All wires of a surgical arm end at one connector behind its gear case. This piece holds the connector and covers the wires. The datum is a point on the case's flat back; x is across, y up, z outward.

- Case window for the wires: 30 wide × 43 mm high, centred at y = 1.5.
- Case threads: four M3, at x = ±30 and y = 0 and −20.
- Connector: flange 36.5 mm square, body 29 mm across reaching 10 mm behind the flange, four 2.9 mm tapping screws on a 29.4 mm square. It faces outward, centred on the datum.
- A gearmotor runs outward below, its top at y = −31. Two 1.6 mm wires come back along it from its terminals and must enter from the side.
- The plug is pushed in and pulled out by hand. Dry, indoors.
- Ten a year, with no tooling.

A hollow box with a side hole and a flanged foot would need a mould with a slide. At ten a year it is printed in PA12, which also takes tapping screws directly.

The box is 48 × 52 mm and 45 mm deep, with 2.5 mm walls. Its inside, 43 × 47 mm, clears the whole window. The outer wall is 8 mm thick, so the 2.9 mm screws get their full grip in 2.3 mm holes. The connector's body reaches only 2 mm into the room, leaving 35 mm behind it for the wires to bend.

A 4 mm foot, 70 × 30 mm, spreads to the four M3 screws on both sides, where a key reaches them past the box. The underside stays at y = −26, 5 mm clear of the gearmotor. A 5 mm hole in one side wall lets in the motor's two wires.

CAD program (CadQuery, mm):

```python
"""Connector housing. It stands on z = 0 and carries the connector on top."""

import cadquery as cq

LEAD = 0.5
HOUSING = (48, 52, 45)
HOUSING_SCREW = (30, 10)
HOUSING_LEAD = (-17, 16)
PLUG_D = 29
PLUG_SCREW = 14.7


def both_sides(points):
    return [(side * x, y) for x, y in points for side in (1, -1)]


HOUSING_BOLTS = both_sides([(HOUSING_SCREW[0], 0), (HOUSING_SCREW[0], -2 * HOUSING_SCREW[1])])
PLUG_BOLTS = both_sides([(PLUG_SCREW, PLUG_SCREW), (PLUG_SCREW, -PLUG_SCREW)])

w, h, length = HOUSING
flange = (
    cq.Workplane("XY", origin=(0, -HOUSING_SCREW[1], 0))
    .box(2 * HOUSING_SCREW[0] + 10, 2 * HOUSING_SCREW[1] + 10, 4, centered=(True, True, False))
    .edges("|Z")
    .fillet(4)
)
pocket = (
    cq.Workplane("XY")
    .box(w - 5, h - 5, length - 8, centered=(True, True, False))
    .edges("|Z")
    .fillet(3.5)
)
housing = (
    cq.Workplane("XY")
    .box(w, h, length, centered=(True, True, False))
    .edges("|Z")
    .fillet(6)
    .union(flange)
    .cut(pocket)
)

top = cq.Workplane("XY", origin=(0, 0, length))
housing = (
    housing.copyWorkplane(top)
    .hole(PLUG_D + 0.6, 8)
    .faces(">Z")
    .edges(cq.selectors.RadiusNthSelector(-1))
    .chamfer(LEAD)
    .copyWorkplane(top)
    .pushPoints(PLUG_BOLTS)
    .hole(2.3, 8)
)
housing = (
    housing.copyWorkplane(cq.Workplane("XY", origin=(0, 0, 4)))
    .pushPoints(HOUSING_BOLTS)
    .hole(3.6, 4)
)
housing = (  # the roll motor's lead
    housing.copyWorkplane(cq.Workplane("YZ", origin=(w / 2, 0, 0)))
    .pushPoints([HOUSING_LEAD])
    .hole(5, 4)
)

result = housing
```
